Where the robot's cable bundle leaves the turret through a window in its wall, a pipe clamp has to hold it. Design the support for that clamp.

Datum: the lower of two M6 threads, 12 deep, one 30 mm above the other, on a machined pad. The pad is 48 wide and 70 high, and its centre lies 7 mm towards the window and 10 up. The window begins 33 mm across from the threads.

The clamp stands upright on your part: base 71 mm across × 30 out from the wall, with two M6 screws 52 apart, side by side. Its base lies 20 mm below the datum, its centre 88 across and 61 out from the pad. The screws go in from above, and their nuts are reached from below.

The arm's hub, 133 mm in radius, turns about a point 268 across and 95 up. Allow a 100 N tug downward. Oily scale; 400 a year.

The clamp sits 88 mm to the side of the only place to screw to, so the support is an angle with a narrow foot and a wide shelf. It is laser cut from 4 mm S355, bent once and powder coated.

The foot is a tab 46 mm wide and 62 high, which fits the pad, with two 6.6 mm holes. The shelf is 142 mm wide and reaches 80 mm out from the pad. Beside the tab it starts only 14 mm out, beyond the 8 mm that the bend takes up. So only the tab is bent, and the shelf stays off the wall in front of the window.

A 100 N tug, 61 mm out, bends the tab with 6.1 N m on 46 × 4² / 6 = 123 mm³, or 50 MPa. It also pulls 81 mm to the side of the tab's middle, which twists the neck with 8.1 N m, or 33 MPa in shear. S355 carries both. The clamp's screws pass plain holes to nuts underneath. The nearest corner stays about 180 mm from the hub's centre.

The model, in build123d:

```python
"""Cable shelf.

The origin lies on the pad's face, 55 towards the window from the brief's datum and 20 below it.
x points down, y towards the window, z out from the pad.
TURRET_SHELF_SCREWS and SHELF_AT are in the turret's own x (towards the window) and y (up), where the datum is (-88, 408).
"""

import math
from functools import cache
from typing import NamedTuple
from build123d import *

PIPE = 9.73  # ISO 7-1 pipe thread 1/8
PITCH = {3: 0.5, 4: 0.7, 5: 0.8, 6: 1, 8: 1.25, PIPE: 0.907, 10: 1.5, 12: 1.75}
CLEARANCE = {3: 3.4, 4: 4.5, 5: 5.5, 6: 6.6, 8: 9, 10: 11, 12: 13.5}
CAP_HEAD = {3: (5.5, 2.5), 4: (7, 3), 5: (8.5, 4), 6: (10, 5), 8: (13, 6), 10: (16, 8), 12: (18, 10)}  # ISO 4762: head, key
LEAD_IN = 0.5


class Holes(NamedTuple):
    """Like holes in one face, whose normal points out of the metal."""
    face: Plane
    points: list
    d: float
    depth: float
    kind: str = "drill"
    through: bool = False
    sunk: tuple = (0, 0)  # counterbore: diameter, depth
    way: float = 0  # the tap drill runs on to this depth


def passing(face, points, size, depth, sunk=0):
    return Holes(face, points, CLEARANCE[size], depth, "drill", True, (math.ceil(CAP_HEAD[size][0] * 1.1), sunk))


def above(z, x=0, y=0):
    return Plane((x, y, z), x_dir=(1, 0, 0), z_dir=(0, 0, 1))


def corners(w, h, x=0, y=0):
    return [(x + i * w / 2, y + j * h / 2) for i, j in ((1, 1), (-1, 1), (-1, -1), (1, -1))]


TURRET_SHELF_SCREWS = [(-88, 438), (-88, 408)]


class Strip(NamedTuple):
    path: list
    width: float
    t: float
    holes: list
    radius: float = 1  # inside the bends, in thicknesses
    corner: float = 0  # radius at the two ends


class Clamp(NamedTuple):
    """One half of a DIN 3015-1 pipe clamp; its bore is a little under the bundle's size."""
    length: float
    height: float
    screws: tuple
    bore: float


CLAMP = Clamp(71, 29, ((0, -26), (0, 26)), 33.7)
SHELF_AT = (-33, 388)  # the middle of the shelf's width and its top, on the turret's wall
SHELF = Strip([(-62, 2), (2, 2), (2, 80)], 142, 4,
              [passing(above(4), [(SHELF_AT[1] - y, x - SHELF_AT[0]) for x, y in TURRET_SHELF_SCREWS], 6, 4), passing(Plane((0, 33, 61), x_dir=(0, 0, 1), z_dir=(-1, 0, 0)), CLAMP.screws, 6, 4)], corner=6)
SHELF_TAB, SHELF_NOTCH = 46, 14


def outline(points):
    """A polygon through (x, y), or (x, y, r) where the corner is rounded."""
    with BuildSketch(mode=Mode.PRIVATE) as sketch:
        with BuildLine():
            Polyline(*[p[:2] for p in points], close=True)
        make_face()
        for x, y, r in (p for p in points if len(p) == 3):
            fillet(sketch.vertices().sort_by_distance((x, y, 0))[0], r)
    return sketch.face()


def turned(profile, on=Plane.XY, mode=Mode.ADD):
    """Revolves a closed profile of (r, z) about the normal of a plane."""
    return revolve(on.location * Plane.XZ.location * outline(profile), Axis(on.origin, on.z_dir), mode=mode)


def solid_of(flank, on=Plane.XY, mode=Mode.ADD):
    """Revolves a flank of (r, z), closed to the axis at both ends."""
    return turned([(0, flank[0][1]), *flank, (0, flank[-1][1])], on, mode)


def prism(face, z0, z1, on=Plane.XY, mode=Mode.ADD):
    return extrude(on.location * Pos(0, 0, z0) * face, z1 - z0, dir=on.z_dir, mode=mode)


def hole_flank(h):
    r, beyond = h.d / 2, 0.6 * h.through
    if h.kind == "tap" and not h.through:
        core = r - PITCH[h.d] / 2
        bottom = [(core, -h.way), (0.4, -h.way - 0.6 * (core - 0.4))] if h.way else [(core, -h.depth - 2 * PITCH[h.d])]
        return [(r, 0), (r, -h.depth), (core, -h.depth), *bottom]
    if h.kind == "bore":
        return [(r + LEAD_IN, 0), (r, -LEAD_IN), (r, -h.depth - beyond)]
    if h.kind == "countersink":
        return [(h.sunk[0] / 2, 0), (r, r - h.sunk[0] / 2), (r, -h.depth - beyond)]
    if h.sunk[1]:
        return [(h.sunk[0] / 2, 0), (h.sunk[0] / 2, -h.sunk[1]), (r, -h.sunk[1]), (r, -h.depth - beyond)]
    return [(r, 0), (r, -h.depth - beyond)]


def drill(*groups):
    cutters = []
    for h in groups:
        cutter = solid_of(hole_flank(h), mode=Mode.PRIVATE)
        cutters += [h.face.location * Pos(*p) * cutter for p in h.points]
    add(cutters, mode=Mode.SUBTRACT)


def bend(strip):
    """Adds a bent strip with its holes."""
    path, sides = [Vector(*p) for p in strip.path], ([], [])
    ways = [(b - a).normalized() for a, b in zip(path, path[1:])]
    for point, before, after in zip(path, [ways[0], *ways], [*ways, ways[-1]]):
        mitre = Vector(0, 0, 1).cross(before + after) * (strip.t / 2 / (1 + before.dot(after)))
        turn = before.cross(after).Z
        for side, way in zip(sides, (1, -1)):
            corner = point + mitre * way
            side.append((corner.X, corner.Y, strip.t * (strip.radius + (turn * way < 0))) if abs(turn) > 0.01 else (corner.X, corner.Y))
    blank = prism(outline(sides[0] + sides[1][::-1]), -strip.width / 2, strip.width / 2, Plane.XZ, Mode.PRIVATE).solid()
    tips = [blank.edges().sort_by_distance((end.X, side * strip.width / 2, end.Y))[0] for end in (path[0], path[-1]) for side in (1, -1)]
    add(blank.fillet(strip.corner, tips) if strip.corner else blank)
    drill(*strip.holes)


@cache
def make_cable_shelf():
    with BuildPart() as shelf:
        bend(SHELF)
        prism(outline(corners(200, 200, 0, 100 + SHELF_TAB - SHELF.width / 2)), 0, SHELF_NOTCH, mode=Mode.SUBTRACT)
    return shelf.part


result = make_cable_shelf()
```
